Please design the upper shell of the carrying handle for a window cleaning robot. It is the visible top of the handle and closes the hollow lower shell, so that the two act as one beam.

Datum: the middle of the robot's flat top, y along the handle.
- The lower shell is 25.2 mm wide at its rim. The rim arches from y ±100.5 at the top face, through 23.6 high at y ±66, to 25.3 high in the middle.
- Its feet have a floor 2.4 mm thick, with clearance holes at x ±4.3, y ±85.
- Four 2.9 mm thread-forming screws come up through these holes and end 13 mm above the top face.

A safety rope round the handle can slip along it and pull up with 400 N for a moment, which puts up to about 480 N on a screw. The handle is in plain view, and hands are often wet. 30,000 a year.

The strap has to follow the lower shell's arch, hide the joint and give four screws enough thread. I mould it in PC-ABS, which is tough enough for a jerk on the rope, and paint it silver except on the bond faces.

It is a channel 29.4 mm wide and about 206 long. The roof is 2.2 mm thick at the crown. Its underside runs 0.15 mm above the lower shell's rim, which leaves a bond line. Lips 1.5 mm thick hang over that rim on both sides and cover the seam; they deepen toward the feet. The ends stop 0.15 mm above the robot's top, so the lower shell's feet bear and the strap doesn't rock.

Four studs reach down from the roof to the floor of the feet, 2.4 mm up. Each screw then has 13 - 2.4 = 10.6 mm in plastic, of which 8 mm is full thread, after the stud's lead-in of 0.3 and the screw's point of about 2.3. The rope loads a screw most when it pulls about 48 mm from one pair, of the 170 mm between the pairs. If the feet are held stiffly, the nearer one then takes 0.81 x 400 = 323 N and 0.145 x 400 x 170 = 9,870 N mm, and pries on its outer end, 15.5 mm beyond the screws. That makes (323 + 9,870 / 15.5) / 2 = 480 N a screw. The shear round the thread is 480 / (π x 2.9 x 8) = 6.6 MPa, and PC-ABS bears about 30. Everything draws one way, with 0.6° of draft, so a two-plate mould is enough.

The part in build123d (millimetres):

```python
"""Handle strap."""

import math
from build123d import *

DRAFT = 0.6  # degrees
BOSS_D = 6.0
PILOT_D = 2.3
CORNERS = ((1, 1), (-1, 1), (-1, -1), (1, -1))


def fourfold(x, y):
    return [(sx * x, sy * y) for sx, sy in CORNERS]


HANDLE_W = 29.4
STRAP_ARCH, STRAP_EDGE = (27.6, 66, 25.9, 103), (24.8, 67, 23, 96.5)
STRAP_UNDER = (25.4, 66, 23.7, 100.6)
STRAP_LIP, STRAP_GAP = 1.5, 0.15  # the lower shell's feet bear on the robot's top, and the strap's ends stand just clear
STUD_X, STUD_Y, FOOT_T = 4.3, 85.0, 2.4  # the strap's studs stand on the floor of the lower shell's feet
HANDLE_SCREWS = fourfold(STUD_X, STUD_Y)


def level(z0, z1):
    """The plane at height z0 that looks toward z1."""
    return Plane((0, 0, z0), x_dir=(1, 0, 0), z_dir=(0, 0, 1 if z1 > z0 else -1))


def on_level(points, z0, z1):
    return [(x, y if z1 > z0 else -y) for x, y in points]


def slab(length, width, radius, z0, z1, draft=0.0, at=((0, 0),), mode=Mode.ADD):
    """Rounded blocks of that size at z0, narrowing toward z1."""
    with BuildSketch(level(z0, z1)) as outline:
        with Locations(*on_level(at, z0, z1)):
            RectangleRounded(length, width, radius) if radius else Rectangle(length, width)
    return extrude(outline.sketch, amount=abs(z1 - z0), taper=draft, mode=mode)


def posts(points, d, z0, z1, draft=DRAFT, mode=Mode.ADD):
    """Round posts of diameter d at z0, narrowing toward z1."""
    with BuildSketch(level(z0, z1)) as outline:
        with Locations(*on_level(points, z0, z1)):
            Circle(d / 2)
    return extrude(outline.sketch, amount=abs(z1 - z0), taper=draft, mode=mode)


def holes(points, d, z0, z1, draft=0.0):
    return posts(points, d, z0, z1, draft, Mode.SUBTRACT)


def lead_in(points, d, z0, z1):
    """A chamfer of 0.3 at the mouth z0 of holes that run toward z1."""
    holes(points, d + 0.6, z0, z0 + math.copysign(0.4, z1 - z0), 45)


def arch(shape, x, grow=0.0):
    """The face under a handle's arch, in the plane across x: a crown and two tangent knees."""
    crown, knee_y, knee_z, foot = shape
    with BuildSketch(Plane.YZ.offset(x)) as face:
        with BuildLine():
            top = ThreePointArc((-knee_y, knee_z + grow), (0, crown + grow), (knee_y, knee_z + grow))
            TangentArc(top @ 1, (foot + grow, 0), tangent=top % 1)
            TangentArc(top @ 0, (-foot - grow, 0), tangent=-(top % 0))
            Line((-foot - grow, 0), (foot + grow, 0))
        make_face()
    return face.sketch


def vault(shape, width, grow=0.0, mode=Mode.ADD):
    return extrude(arch(shape, -width / 2, grow=grow), amount=width, dir=(1, 0, 0), mode=mode)


length, height = 2 * STRAP_ARCH[3] + 10, STRAP_ARCH[0] + 2
with BuildPart() as channel:
    vault(STRAP_UNDER, HANDLE_W)
    slab(HANDLE_W - 2 * STRAP_LIP, length, 0, 0, height, DRAFT, mode=Mode.INTERSECT)
with BuildPart() as studs:
    posts(HANDLE_SCREWS, BOSS_D + 0.2, height, FOOT_T)
    vault(STRAP_UNDER, HANDLE_W, 1, Mode.INTERSECT)
with BuildPart() as strap:
    vault(STRAP_ARCH, HANDLE_W + 2)
    slab(HANDLE_W, length, 0, STRAP_GAP, height, DRAFT, mode=Mode.INTERSECT)
    chamfer([e for e in strap.edges() if abs((e @ 0.5).X) > HANDLE_W / 3 and (e @ 0.5).Z > 1], 0.5)
    vault(STRAP_EDGE, HANDLE_W + 2, mode=Mode.SUBTRACT)
    add(channel.part, mode=Mode.SUBTRACT)
    add(studs.part)
    holes(HANDLE_SCREWS, PILOT_D, FOOT_T, FOOT_T + 15.6, DRAFT)
    lead_in(HANDLE_SCREWS, PILOT_D, FOOT_T, height)

result = strap.part
```
